- Covers an actuator's upper shaft end and carries two reed switches and their plug.
- Datum: top of the actuator's boss, on the shaft's axis, z up.
- Boss 88 mm in diameter, pilot 30 × 3. M6 threads, 12 deep, at 35 mm radius, 30 and 150 degrees clockwise from +x. Leave the boss open for 45 degrees either side of −y, above the air ports.
- Inside, a lever sweeps a 14.3 mm radius up to z = 19 and carries a magnet at z = 14; a 21 mm collar rises to z = 26.
- Switch holders at +x and −x, 23.3 high and 11 wide. Each must slide 15 degrees either way and lock with an M2 screw into a nut inside.
- The plug's tab needs two M3 threads, 13 apart, at z = 3.7, on a flat 42.5 from the axis at 65 degrees.
- A removable lid closes the top. 300 a year.

The reeds must sense a magnet through the wall, so the cap is aluminium, 6061, turned from bar and anodised.

A tube of 45 mm with a 30.1 bore drops over the pilot and clears the lever by 0.75 mm. It stands on a flange 88 across and 7 thick, which is a level track for the holders and deep enough for the M3 threads.

For the adjustment, a 3 mm groove runs round the tube from z = 24 to 27, with a window 12.5 long through it on each side. The M2 screw slides in the window, and its ends stop it at about 15 degrees. The wall between holder and nut is what gets clamped.

The tube is 30.5 high, 0.2 more than flange and holder together, so the lid never presses on a holder. A shallow groove in the bore catches the lid. The flange is cut away for 50 degrees either side of −y, and thinned to 2.5 mm at the two M6 screws.

The model, in CadQuery:

```python
"""Sensor cap. Sits on the actuator's upper pilot, covers the shaft's end and carries the switches."""

from math import asin, cos, radians, sin, tan
import cadquery as cq

SIDES = (-1, 1)
THREADS = {2: (0.4, 1.6), 3: (0.5, 2.5), 4: (0.7, 3.3), 5: (0.8, 4.2), 6: (1, 5), 8: (1.25, 6.8)}
RUN_OUT = 2.5  # pitches of core hole under a blind thread
DRILL_POINT = 118
MOUTH = 0.3  # chamfer on tapped holes
LEAD_IN = 0.5  # chamfer on the flange's upper edge and at both ends of the bore
M6_CLEAR = 6.6
ACT_BOSS_D = 88
ACT_CIRCLE_R = 35
FLANGE_T, EAR_T, EAR_W, EAR_ANGLE, OPEN_ANGLE = 7, 2.5, 16, 60, 50
OPEN_R = 3.5  # where the flange meets the tube
CAP_D, CAP_H, CAP_BORE = 45, 30.5, 30.1
CAP_GROOVE_D, CAP_GROOVE_Z, CAP_GROOVE_W = 41, 24, 3
CATCH_D = 31.1
CATCH_Z = 20.5
CATCH_W = 2
SLIDE = 15  # degrees that a holder slides each way; its screw runs in a window of the groove
WINDOW_L = CAP_GROOVE_D * sin(radians(SLIDE) + asin(2 / CAP_GROOVE_D))
SOCKET_ANGLE = 65
SOCKET_R = 42.5
TAB_SCREW_X, TAB_SCREW_Z, TAB_TAP_DEPTH = 6.5, 3.7, 7.5
HOLDER_SCREW_Z = CAP_GROOVE_Z + CAP_GROOVE_W / 2 - FLANGE_T


def polar(r, angle):
    return (r * cos(radians(angle)), r * sin(radians(angle)))


EAR_ANGLES = [-90 + s * EAR_ANGLE for s in SIDES]
EARS = [polar(ACT_CIRCLE_R, a) for a in EAR_ANGLES]
SOCKET_WAY = (*polar(1, SOCKET_ANGLE), 0)
TAB = cq.Plane(origin=(*polar(SOCKET_R, SOCKET_ANGLE), 0), xDir=(*polar(1, SOCKET_ANGLE + 90), 0), normal=SOCKET_WAY)  # the flat on the cap's rim
TAB_SCREWS = [(s * TAB_SCREW_X, TAB_SCREW_Z) for s in SIDES]


def point_length(d):
    return d / 2 / tan(radians(DRILL_POINT / 2))


def core_depth(size, depth):
    return depth + RUN_OUT * THREADS[size][0]


def tapped_hole(size, depth):
    """A blind thread down from z = 0 over its core hole."""
    r, core, bottom = size / 2, THREADS[size][1], core_depth(size, depth)
    outline = [(0, 0), (r + MOUTH, 0), (r, -MOUTH), (r, -depth), (core / 2, -depth), (core / 2, -bottom), (0, -bottom - point_length(core))]
    return cq.Workplane("XZ").polyline(outline).close().revolve(360, (0, 0, 0), (0, 1, 0))


def open_sector():
    """What the flange leaves free over the ports."""
    return (
        cq.Workplane("XY")
        .polyline([(0, 0), polar(ACT_BOSS_D, -90 - OPEN_ANGLE), polar(ACT_BOSS_D, -90 + OPEN_ANGLE)])
        .close()
        .extrude(FLANGE_T)
        .cut(cq.Workplane("XY").circle(CAP_D / 2).extrude(FLANGE_T))
        .edges("|Z")
        .edges(">Y")
        .fillet(OPEN_R)
    )


cap = (
    cq.Workplane("XY")
    .circle(ACT_BOSS_D / 2)
    .extrude(FLANGE_T)
    .faces(">Z")
    .edges()
    .chamfer(LEAD_IN)
    .union(cq.Workplane("XY").circle(CAP_D / 2).extrude(CAP_H))
    .faces(">Z")
    .workplane(origin=(0, 0, CAP_H))
    .hole(CAP_BORE)
    .edges(cq.selectors.RadiusNthSelector(0))
    .chamfer(LEAD_IN)
)

groove = (
    cq.Workplane("XY", origin=(0, 0, CAP_GROOVE_Z))
    .circle((CAP_D + 1) / 2)
    .circle(CAP_GROOVE_D / 2)
    .extrude(CAP_GROOVE_W)
)
catch = cq.Workplane("XY", origin=(0, 0, CATCH_Z)).circle(CATCH_D / 2).extrude(CATCH_W)
cap = cap.cut(groove).cut(catch).cut(open_sector())

for angle in EAR_ANGLES:
    ear = (
        cq.Workplane("XY", origin=(*polar(ACT_BOSS_D / 2, angle), EAR_T))
        .slot2D(ACT_BOSS_D - 2 * ACT_CIRCLE_R + EAR_W, EAR_W, angle)
        .extrude(FLANGE_T)
    )
    cap = cap.cut(ear)
cap = cap.cut(cq.Workplane("XY").pushPoints(EARS).circle(M6_CLEAR / 2).extrude(FLANGE_T))

windows = (
    cq.Workplane("YZ", origin=(0, 0, FLANGE_T + HOLDER_SCREW_Z))
    .slot2D(WINDOW_L, CAP_GROOVE_W)
    .extrude(CAP_D / 2, both=True)
)
cap = cap.cut(windows)

cap = cap.cut(cq.Workplane(TAB).rect(ACT_BOSS_D, ACT_BOSS_D).extrude(ACT_BOSS_D / 2))
tab_hole = tapped_hole(3, TAB_TAP_DEPTH).val()
tab_holes = cq.Workplane(TAB).pushPoints(TAB_SCREWS).eachpoint(lambda loc: tab_hole.moved(loc), True)
cap = cap.cut(tab_holes)

result = cap
```
